On top of a robot's screen sits its main camera, which needs a shell. Datum: the head's front face and flat top, at mid-width.

- Camera: board 44 x 20 x 1.2, its front 16 behind the face, with two M2 holes 36 apart. The lens is 14 across, ends 15.5 ahead of the board and lies 13 above the head's top. It is wide-angle, so nothing may cut into the view.
- A separate lid closes the back, 28 behind the face, and also ties the shell to the head. Two of its M2.5 screws lie at lens height, 32 either side.
- The lead comes up through the head, behind the board, in a way 12 wide.
- The camera goes in from the rear.
- 400 a year; indoor use, with frequent handling.

The lens ends 0.5 behind the face, so the opening could clip a wide view. It is therefore 14.6 across and flared at 45° through half of the 3 mm front wall.

The shell is a box, 78 wide, 28 deep and 26 high, with 2 mm side walls and an open back. The width leaves room for the lid's bosses outside the camera board. Two bosses for M2 inserts rise from the front wall to the board's plane, and two for M2.5 inserts run on to the lid. All four face rearward, so camera and lid go in from one side.

A notch 12 wide in the floor, from the board's plane back, lets the lead in. The front edges are chamfered 1.5, and a shallow step runs under the face.

It prints in PETG with its face on the bed. Only the step needs supports.

The model, in CadQuery:

```python
"""Camera housing. The origin lies at mid-width, 80 behind the head's front face and 136 below its top; y runs to the rear, z up."""

import cadquery as cq

INSERT_L = {2: 4, 2.5: 4, 3: 6, 4: 8, 5: 8}
HEAD = (245, 156)
HEAD_Z = 58
HEAD_FACE = -80
CAMERA_BOX = (78, 28, 26)
CAMERA_WALL = 2
CAMERA_CORNER = 6
CAMERA_REVEAL = (1.5, 2.5)  # depth and height of the step under the housing's face
LID_SCREWS = [(-32, 149), (32, 149), (-13, 128), (13, 128)]
CAMERA_SCREWS = 36
CAMERA_Y = -64
LENS_D = 14
HEAD_TOP = HEAD_Z + HEAD[1] / 2
LID_Y = HEAD_FACE + CAMERA_BOX[1]
CAMERA_Z = HEAD_TOP + CAMERA_BOX[2] / 2


def both(points):
    """The points of the left half and their mirror images."""
    return [(side * x, y) for side in (1, -1) for x, y in points]


def block(xs, ys, zs):
    size = [abs(b - a) for a, b in (xs, ys, zs)]
    return cq.Workplane("XY").box(*size, centered=False).translate((min(xs), min(ys), min(zs)))


def rounded_block(w, h, r, depth):
    """A block with rounded corners, from the lid's plane to the front."""
    return (
        cq.Workplane("XZ", origin=(0, LID_Y, CAMERA_Z))
        .rect(w, h)
        .extrude(depth)
        .edges("|Y")
        .fillet(r)
    )


def insert_bosses(body, m, top, points):
    """Bosses with seats of heat-set inserts, with room for the melt under them."""
    rear = cq.Workplane("ZX", origin=(0, top, 0))
    places = [(z, x) for x, z in points]
    return (
        body.copyWorkplane(rear)
        .pushPoints(places)
        .circle(m + 1.5)
        .extrude(-(top - HEAD_FACE - 1))
        .copyWorkplane(rear)
        .pushPoints(places)
        .cskHole(m + 1, m + 1 + 2 * 0.3, 90, depth=INSERT_L[m] + 1.5)
    )


w, deep, h = CAMERA_BOX
housing = rounded_block(w, h, CAMERA_CORNER, deep).faces("<Y").edges().chamfer(1.5)
housing = housing.cut(
    rounded_block(w - 2 * CAMERA_WALL, h - 2 * CAMERA_WALL, CAMERA_CORNER - CAMERA_WALL, deep - CAMERA_WALL - 1)
)
for m, top, points in ((2.5, LID_Y, LID_SCREWS[:2]), (2, CAMERA_Y, both([(CAMERA_SCREWS / 2, CAMERA_Z)]))):
    housing = insert_bosses(housing, m, top, points)
housing = (
    housing.copyWorkplane(cq.Workplane("XZ", origin=(0, HEAD_FACE, CAMERA_Z)))
    .pushPoints([(0, 0)])
    .cskHole(LENS_D + 0.6, LENS_D + 0.6 + 2 * 1.5, 90, depth=CAMERA_WALL + 1)
)
housing = housing.cut(block((-6, 6), (CAMERA_Y, LID_Y), (HEAD_TOP, CAMERA_Z)))
housing = housing.cut(
    block((-w, w), (HEAD_FACE, HEAD_FACE + CAMERA_REVEAL[0]), (HEAD_TOP, HEAD_TOP + CAMERA_REVEAL[1]))
)

result = housing
```
